To halve the force of a pipette's tip release, a small gear rolls between a moving rack and a fixed one. Datum: the gear's axis.
1. The racks are straight, module 0.6 mm, 20° teeth, with pitch lines 3.6 mm to either side.
2. The gear turns on a plastic stub, 3 mm across and 2.7 mm long. It rolls 5 mm each way.
3. Each rack pushes with up to 20 N, so the stub carries up to 40 N.
4. A wall closes one side, at the stub's root, and the gear may rub on it.
5. It runs without grease, and goes through steam at 121 °C.
6. 40,000 a year.

Pitch lines 7.2 mm apart at module 0.6 mm fix the gear at 12 teeth. What is left is width, bearing and material.

The gear is 2.6 mm wide, which leaves 0.1 mm on the stub. A 3.2 mm bore runs on the 3 mm stub with 0.1 mm a side. The teeth are 0.1 mm thinner than nominal, so that moulded racks can't bind.

The face toward the wall has a counterbore 0.5 mm deep, which hides the mould's gate so that its stub of plastic can't rub. This leaves 2.1 mm of fully backed tooth. The handbook's form factor of 0.245 is for a full tooth with a rounded root, while this one is thinned and would be only 0.77 mm thick at a sharp root. When a tooth's tip takes the whole push, 20 N at the pitch line becomes 18 N across the tooth, 1.05 mm above the root, and would bend it there with 6 × 18 × 1.05 / (2.1 × 0.77²) = 91 MPa. PEEK yields at about 95 MPa, runs dry and isn't harmed by steam. Sharp roots would leave only 4 MPa, and their corners raise the stress further. The roots are therefore rounded to 0.25 mm. The weakest section then lies higher, where the tooth is 0.84 mm thick: 6 × 18 × 0.92 / (2.1 × 0.84²) = 67 MPa. The handbook's notch factor for this rounding, about 1.34, makes that 90 MPa at the surface, still under yield. A rounding of 0.15 mm would reach 104 MPa. The racks' crests stay 0.18 mm off the root and are only 0.49 mm wide in a gap of 0.76 mm, so they clear the rounding. Little PEEK is needed, and a two-part mould forms the teeth ready to use.

The part in OpenSCAD (millimetres):

```openscad
// Ejector gear.

$fn = 96;

PLAY = 0.1;
GATE_POCKET = 0.5; // sinks a gate's vestige below a running face
GEAR_MODULE = 0.6;
GEAR_TEETH = 12;
GEAR_T = 2.6;
ROOT_R = 0.25; // rounds the teeth's roots, where they bend most
STUB_D = 3;
EPS = 0.01;

// Centre of the circle through three points.
function centre(p, q, s) =
    let (b = q - p, c = s - p, d = 2 * (b.x * c.y - b.y * c.x))
    p + [c.y * (b * b) - b.y * (c * c), b.x * (c * c) - c.x * (b * b)] / d;

// Points of the short arc from p through q to s.
function arc(p, q, s, steps = 12) =
    let (
        o = centre(p, q, s),
        r = norm(p - o),
        from = atan2(p.y - o.y, p.x - o.x),
        to = atan2(s.y - o.y, s.x - o.x)
    )
    [for (i = [0:steps]) let (a = from + (to - from) * i / steps) o + r * [cos(a), sin(a)]];

// Involute angle at radius r, in degrees.
function unwound(base, r) = let (a = acos(base / r)) tan(a) * 180 / PI - a;

// One involute tooth of 20 degrees on +x, from the axis out.
module tooth(m, teeth, backlash) {
    pitch = m * teeth / 2;
    base = pitch * cos(20);
    tip = pitch + 0.85 * m;
    thick = (PI * m / 2 - backlash) / (2 * pitch) * 180 / PI;
    flank = [
        for (r = [base, pitch, tip])
            let (half = thick + unwound(base, pitch) - unwound(base, r))
            [r * cos(half), r * sin(half)]
    ];
    side = arc(flank[0], flank[1], flank[2]);
    polygon(concat(
        [[0, 0]],
        side,
        [for (i = [len(side) - 1:-1:0]) [side[i].x, -side[i].y]]
    ));
}

// A gear's outline with all its teeth.
module gear(m, teeth, backlash = 0.2) {
    circle(m * (teeth / 2 - 1.1));
    for (k = [0:teeth - 1])
        rotate(k * 360 / teeth)
            tooth(m, teeth, backlash);
}

difference() {
    linear_extrude(GEAR_T)
        offset(r = -ROOT_R) offset(delta = ROOT_R) // out and back: fills the roots, leaves the tips sharp
        gear(GEAR_MODULE, GEAR_TEETH, backlash = 0.1);
    translate([0, 0, -EPS])
        cylinder(r = STUB_D / 2 + PLAY, h = GEAR_T + 2 * EPS);
    translate([0, 0, GEAR_T - GATE_POCKET])
        cylinder(r = 2.6, h = GATE_POCKET + EPS);
}
```
